- A side cover for the electronics housing at a robot's rear; the same piece must serve left and right.
- Datum: the top of the housing's foot plate, at the front post's front edge.
- Two upright posts of slotted aluminium profile, 20 mm wide and 205 mm high, have their outer faces from 0 to 20 mm and from 198.5 to 218.5 mm. A groove 6.2 mm wide runs up the middle of each face and leaves a flat strip of 5.9 mm on either side. The foot plate, 3 mm thick, ends flush with them.
- A lid lies on the posts, its top 206.5 mm up. A rear door ends at 220 mm.
- In front, a deck's edge stands 3 mm proud of the posts' faces and ends 6.5 mm ahead of the datum.
- The robot must stay under 450 mm wide, and the posts' faces are 374 mm apart.
- It takes knocks from furniture, but no other load. No screw heads should show.
- Two a year.

With no load to carry, this can be a flat plate. I cut it from 5 mm white ABS, which needs no paint and does not dent at a knock as thin aluminium would. Two of them make the housing 384 mm wide.

It is held by double-sided tape on the two posts, about 20 by 200 mm on each, so no screws show. The tape bridges the posts' grooves and grips on 11.8 mm of its width, about 47 cm² in all, which is ample for a plate of 0.27 kg. The outline is 230 by 224 mm. It starts 5.5 mm ahead of the front post, 1 mm behind the deck's edge, and runs 4.5 mm past the rear door, so both corners of the box are covered. It hangs about 20 mm below the foot plate's top and hides that plate's edge. Its top stops 3.5 mm below the lid's surface. The lower rear corner has a 22 mm radius. A flat plate has no hand, so one cutting file serves both sides.

The part in OpenSCAD (millimetres):

```openscad
// Housing side. y runs aft and z up; the brief's datum lies at y = 113.5, z = 248.

$fn = 96;

COVER = 5;
BOX_SIDE = [[108, 229, 3], [338, 227, 22], [338, 451, 8], [108, 451, 3]];

function unit(v) = v / norm(v);

// The arc of radius r that rounds corner p between its neighbours a and b, counterclockwise.
function corner(a, p, b, r) =
    let (
        u = unit(a - p),
        v = unit(b - p),
        half = acos(u * v) / 2,
        centre = p + unit(u + v) * r / sin(half),
        start = atan2(u.x, -u.y),
        sweep = 180 - 2 * half,
        steps = ceil($fn / 4)
    )
    [for (i = [0:steps])
        let (angle = start + sweep * i / steps)
        centre + r * [cos(angle), sin(angle)]];

// A convex outline through corners [u, v, radius], counterclockwise.
module outline(points) {
    n = len(points);
    xy = [for (p = points) [p[0], p[1]]];
    polygon([for (i = [0:n - 1])
        each corner(xy[(i + n - 1) % n], xy[i], xy[(i + 1) % n], points[i][2])]);
}

rotate([90, 0, 90])
    linear_extrude(COVER)
        outline(BOX_SIDE);
```
